- Holds a worm and its wheel in mesh at the back of a toy car, where a child must see the teeth work.
- Datum: centre of the underside. Worm axle lengthwise, 9.0 mm up; wheel axle crosswise, 25.0 mm up. Both are 4.7 mm cross axles that turn in it.
- Worm: 15.8 mm long, 9.8 mm across; it must be held endwise here. Wheel: 25.5 mm across, hub 7.8 mm wide, put in from above.
- Neighbours: arms 8.1 mm to each side, a wall 16.1 mm ahead. The two axles are its only support.
- In other models it stands on 2 x 4 studs, 8 mm pitch.
- Thrust about 2 N either way; dry running up to 1,000 rpm.
- 20,000 a year; four slides at most.

Mesh depends on the 16 mm between the axles, so both run in one piece. The two axles cross, and that also keeps the housing from turning; it needs no other fixing.

Clear polycarbonate from a polished tool shows the teeth. It is tough enough for 1.2 mm walls.

The body is 31.8 x 15.8 x 32 mm. Two inner walls stand 16.1 mm apart and take the worm's thrust with 0.3 mm of play. From each wall a sleeve runs out to the end face and gives the axle a long bearing. The worm goes in sideways through an open window; the wheel drops into a slot 8.1 mm wide at its foot and stands out of the open top.

Each cheek has three holes in a row, of which the middle one takes the wheel's axle. The underside grips studs. The mould's halves draw sideways and form the cheeks, and slides form slot, underside and bearings.

The model, in CadQuery:

```python
"""Worm housing."""

import math
import cadquery as cq

PITCH = 8.0
PLATE_H = 3.2
GAP = 0.1  # each face stands this far inside the grid
DRAFT = 0.5
WALL = 1.5
ROOF = 1.2
TUBE_D = 6.51
TUBE_BORE = 4.5  # 4.8 in the standard; a wall of 1 mm fills
HOLE_D, HOLE_Z = 4.9, 5.8  # pin and axle hole, 0.2 of running play
SEAT_D, SEAT_DEPTH = 6.2, 0.8  # its counterbore
LEAD_IN = 0.3
UNIT = PITCH - 2 * GAP  # a gear's hub or a beam is one unit wide
WORM_L = 2 * PITCH - 2 * GAP
BOX_COLS, BOX_ROWS, BOX_H = 4, 2, 10 * PLATE_H
BOX_WALL = 1.2
BOX_WORM_Z = PLATE_H + HOLE_Z
BOX_WHEEL_Z = BOX_WORM_Z + 2 * PITCH
BOX_WINDOW_L, BOX_WINDOW_TOP = WORM_L + 0.3, 14.4
BOX_SLOT_W, BOX_SLOT_Z = UNIT + 0.3, 14.8
BOX_BOSS_D = 8.6
BOX_BEARING_D = 7.4
LEAN = math.tan(math.radians(DRAFT))
ON_BASE = (True, True, False)


def grid(cols, rows):
    """Stud centres of a piece."""
    return [((i - (cols - 1) / 2) * PITCH, (j - (rows - 1) / 2) * PITCH) for i in range(cols) for j in range(rows)]


def between(cols, rows):
    """Centres of the tubes and holes that lie between the studs."""
    return grid(cols - 1, max(rows - 1, 1))


def turned(*points):
    """A solid of revolution about Z through (radius, z) points."""
    return cq.Workplane("XZ").polyline(points).close().revolve(360, (0, 0, 0), (0, 1, 0))


def hollow(cols, rows, depth):
    """The room under a piece, less the tubes that grip the studs below."""
    inset = 2 * (GAP + WALL)
    room = cq.Workplane("XY").rect(cols * PITCH - inset, rows * PITCH - inset).extrude(depth, taper=DRAFT)
    grow = depth * LEAN
    post = turned((TUBE_BORE / 2, 0), (TUBE_D / 2, 0), (TUBE_D / 2 + grow, depth), (TUBE_BORE / 2 - grow, depth))
    for x, y in between(cols, rows):
        room = room.cut(post.translate((x, y, 0)))
    return room


def pin_hole(length=UNIT, lean=0.0):
    """A standard hole along Z, counterbored at both ends."""
    end, seat = length / 2, length / 2 - SEAT_DEPTH
    half = [(HOLE_D / 2 + seat * lean, seat), (SEAT_D / 2, seat), (SEAT_D / 2, end), (0, end)]
    return turned((HOLE_D / 2, 0), *half, *[(r, -z) for r, z in reversed(half)])


def wheel_slot():
    """The room for the worm wheel, open at the top of the housing and into the worm's window."""
    slot = (
        cq.Workplane("YX", origin=(0, 0, BOX_H))
        .rect(BOX_SLOT_W + 2 * (BOX_H - BOX_SLOT_Z) * LEAN, BOX_COLS * PITCH - 2 * (GAP + BOX_WALL))
        .extrude(BOX_H - BOX_SLOT_Z, taper=DRAFT)
    )
    opening = cq.Workplane("XY", origin=(0, 0, BOX_WINDOW_TOP - LEAD_IN)).box(
        BOX_WINDOW_L, BOX_SLOT_W, BOX_SLOT_Z - BOX_WINDOW_TOP + LEAD_IN, centered=ON_BASE
    )
    return slot.union(opening)


length, width = BOX_COLS * PITCH - 2 * GAP, BOX_ROWS * PITCH - 2 * GAP
inner, thrust = length / 2 - BOX_WALL, BOX_WINDOW_L / 2 + BOX_WALL
holes = [(x, BOX_WHEEL_Z) for x, _ in between(BOX_COLS, 1)]
recess = (width - BOX_SLOT_W) / 2 - BOX_WALL - GAP

# the window that takes the worm, and a bay round each of its bearings
bay_top = BOX_SLOT_Z - BOX_WALL
bay_x, bay_z = (inner + thrust) / 2, (PLATE_H + bay_top) / 2
windows = (
    cq.Workplane("XZ", origin=(0, width / 2, 0))
    .moveTo(0, (PLATE_H + BOX_WINDOW_TOP) / 2)
    .rect(BOX_WINDOW_L + width * LEAN, BOX_WINDOW_TOP - PLATE_H)
    .pushPoints([(-bay_x, bay_z), (bay_x, bay_z)])
    .rect(inner - thrust, bay_top - PLATE_H)
    .extrude(width / 2, taper=DRAFT)
    .mirror("XZ", union=True)
)

# the recess in each cheek, round the bosses of its three holes
cheek = (
    cq.Workplane("XZ", origin=(0, width / 2, 0))
    .moveTo(0, (BOX_SLOT_Z + BOX_H) / 2)
    .rect(2 * inner, BOX_H - BOX_SLOT_Z - 2 * BOX_WALL)
    .extrude(recess, taper=DRAFT)
)
for x, z in holes:
    boss = cq.Solid.makeCone(
        BOX_BOSS_D / 2,
        BOX_BOSS_D / 2 - 2 * recess * LEAN,
        recess,
        pnt=cq.Vector(x, width / 2 - recess, z),
        dir=cq.Vector(0, 1, 0),
    )
    cheek = cheek.cut(cq.Workplane(obj=boss))

bearings = (
    cq.Workplane("YZ", origin=(thrust - BOX_WALL / 2, 0, BOX_WORM_Z))
    .circle(BOX_BEARING_D / 2)
    .extrude(inner - thrust + BOX_WALL)
    .mirror("YZ", union=True)
)

piece = (
    cq.Workplane("XY")
    .box(length, width, BOX_H, centered=ON_BASE)
    .cut(windows)
    .cut(cheek)
    .cut(cheek.mirror("XZ"))
    .union(bearings)
    .cut(wheel_slot())
    .cut(hollow(BOX_COLS, BOX_ROWS, PLATE_H - ROOF))
)
wheel_hole = pin_hole(width, LEAN).rotate((0, 0, 0), (1, 0, 0), 90)
for x, z in holes:
    piece = piece.cut(wheel_hole.translate((x, 0, z)))
worm_hole = pin_hole(length).rotate((0, 0, 0), (0, 1, 0), 90)
piece = piece.cut(worm_hole.translate((0, 0, BOX_WORM_Z)))

result = piece
```
